Nuts and chips fall through a slot in a machine's table, and electrical controls stand below. We need a catcher for each end of the slot, 50 a year.

Datum: on the slot's centre line at the table's underside, 157 mm inboard of the slot's end. The slot is 110 mm wide. The table has four M5 threads, at 140 mm either way along the slot and 67 mm either way across it. Two M10 screw heads, 16 mm across, stand under the table 102 mm outboard of the datum and 84.7 mm either way across the slot.

A frame tube crosses under the slot, its near face 172.6 mm inboard of the datum and its top 15 mm below the table. Another frame rail stands 206 mm outboard. There is 80 mm of free height below the table. Nests up to 80 mm high and 118 mm long pass through the slot, and where they swing round the end pulley their corners dip 8 mm below the table's underside.

The catcher is taken down by hand for emptying, and holds a kilogram or two at most.

A folded tray suits 50 a year: laser-cut, bent, no tooling. Galvanised sheet of 1.52 mm needs no paint and is stiff enough for a few kilograms.

The tray is 340 mm long and 116 mm wide. Inside it measures 113 mm across, so it reaches past both edges of the 110 mm slot. Outboard it runs 13 mm beyond the slot's end; inboard it stops 2.6 mm short of the frame tube. At 50 mm deep it leaves 30 mm free underneath. The nests dip 8 mm into it, so it must be emptied before the heap is 40 mm deep.

Only the long sides carry rims, 17 mm wide, with four 5.5 mm holes for the M5 screws. They end 1.7 mm short of the M10 heads. The end walls stop one sheet thickness below the table, so the four screws pull the rims flat.

The bends leave each corner 2.7 mm open. Nuts would stay in, but fine chips would escape there, and also through the 2.6 mm gap at the frame tube, since the slot runs on above it. Over electrical controls that won't do, so each tray gets sealant and a foam strip after bending. Neutral silicone sealant fills each corner over its full height, which saves welding. A strip of soft foam, 5 mm thick, 40 mm high and 116 mm long, is stuck across the inboard end wall with its top 5 mm below the table, where it presses on the tube and shuts the gap. It stands 10 mm higher than the tube, so chips lie on the tube and not in a groove beside it. Some can still drop when the tray comes down: switch the machine off and lay a cloth over the controls first, and wipe the tube before the tray goes back.

CAD program (build123d, mm):

```python
"""End chip tray."""

import math
from functools import cache
from build123d import *

RIGHT = (1, 0, 0)
BACK = (0, 1, 0)
UP = (0, 0, 1)
DOWN = (0, 0, -1)
CLEAR = {3: 3.4, 4: 4.5, 5: 5.5, 6: 6.6, 8: 9, 10: 11, 12: 13.5, 16: 17.5}
DRILL_POINT = math.tan(math.radians(31))  # 118 degrees
CHIP_TRAY_W, CHIP_TRAY_H, CHIP_TRAY_RIM, CHIP_TRAY_SCREW = 116, 50, 17, (30, 67)
CHIP_TRAYS = {"Chip tray": (984, [0]), "End chip tray": (340, [-718, 718])}  # length, places
PANEL_T = 1.52
PANEL_R = 1.9


def turned(profile, points=((0, 0, 0),), way=UP, mode=Mode.ADD):
    """Revolves an outline of (diameter, distance along way) at each point."""
    corners = [p for k, p in enumerate(profile) if p != profile[k - 1]]
    solid = Solid.revolve(Face(Wire.make_polygon([(d / 2, 0, z) for d, z in corners])), 360, Axis.Z)
    add([Plane(p, z_dir=way).location * solid for p in points], mode=mode)


def holes(profile, points, way):
    if points:
        turned([(0, 0), *profile, (0, profile[-1][1])], points, way, Mode.SUBTRACT)


def drilled(d, depth, points, way, blind=False):
    holes([(d, 0), (d, depth)] + [(0, depth + d / 2 * DRILL_POINT)] * blind, points, way)


def outline(corners):
    """A face through (x, y) or (x, y, radius) corners."""
    face = Face(Wire.make_polygon([c[:2] for c in corners]))
    for x, y, radius in (c for c in corners if len(c) == 3):
        face = face.fillet_2d(radius, [face.vertices().sort_by_distance((x, y, 0))[0]])
    return face


def along_x(face, x0, x1, mode=Mode.ADD):
    """Extrudes a face drawn in (y, z)."""
    extrude(Plane.YZ.offset(x0) * face, x1 - x0, dir=RIGHT, mode=mode)


def along_y(face, y0, y1, mode=Mode.ADD):
    """Extrudes a face drawn in (x, z)."""
    extrude(Plane.XZ.offset(-y0) * face, y1 - y0, dir=BACK, mode=mode)


def folded(line, thickness, radius):
    """The section of a sheet whose outer face follows line, bending to the left."""
    points = [Vector(p) for p in line]
    normals = [(b - a).normalized().rotate(Axis.Z, 90) for a, b in zip(points, points[1:])]
    mitres = [(m + n) / (1 + m.dot(n)) for m, n in zip(normals[:1] + normals, normals + normals[-1:])]
    inner = [p + m * thickness for p, m in zip(points, mitres)]
    side = lambda row, r: [(p.X, p.Y, r) if 0 < k < len(row) - 1 else (p.X, p.Y) for k, p in enumerate(row)]
    return outline(side(points, radius + thickness) + side(inner, radius)[::-1])


def square(half):
    return [(a, b) for a in (-half, half) for b in (-half, half)]


def chip_tray_holes(name):
    inset, y = CHIP_TRAY_SCREW
    return [(a * (CHIP_TRAYS[name][0] / 2 - inset), b * y) for a, b in square(1)]


def chip_tray(name):
    """z = 0 is its rim, which lies under the table."""
    x, y, h, t, bend = CHIP_TRAYS[name][0] / 2, CHIP_TRAY_W / 2, CHIP_TRAY_H, PANEL_T, PANEL_R + PANEL_T
    side = [(y - t, t - h, PANEL_R), (y - t, 0, bend), (y + CHIP_TRAY_RIM, 0), (y + CHIP_TRAY_RIM, -t), (y, -t, PANEL_R), (y, -h, bend)]
    with BuildPart() as part:
        along_x(outline(side + [(-c[0], *c[1:]) for c in side[::-1]]), bend - x, x - bend)
        along_y(folded([(-x, -t), (-x, -h), (x, -h), (x, -t)], t, PANEL_R), bend - y, y - bend)
        drilled(CLEAR[5], t, [(*p, 0) for p in chip_tray_holes(name)], DOWN)
    return part.part


@cache
def make_end_chip_tray():
    """The folded sheet; after bending, sealant fills its corners and a foam strip goes on the inboard end wall."""
    return chip_tray("End chip tray")


result = make_end_chip_tray()
```
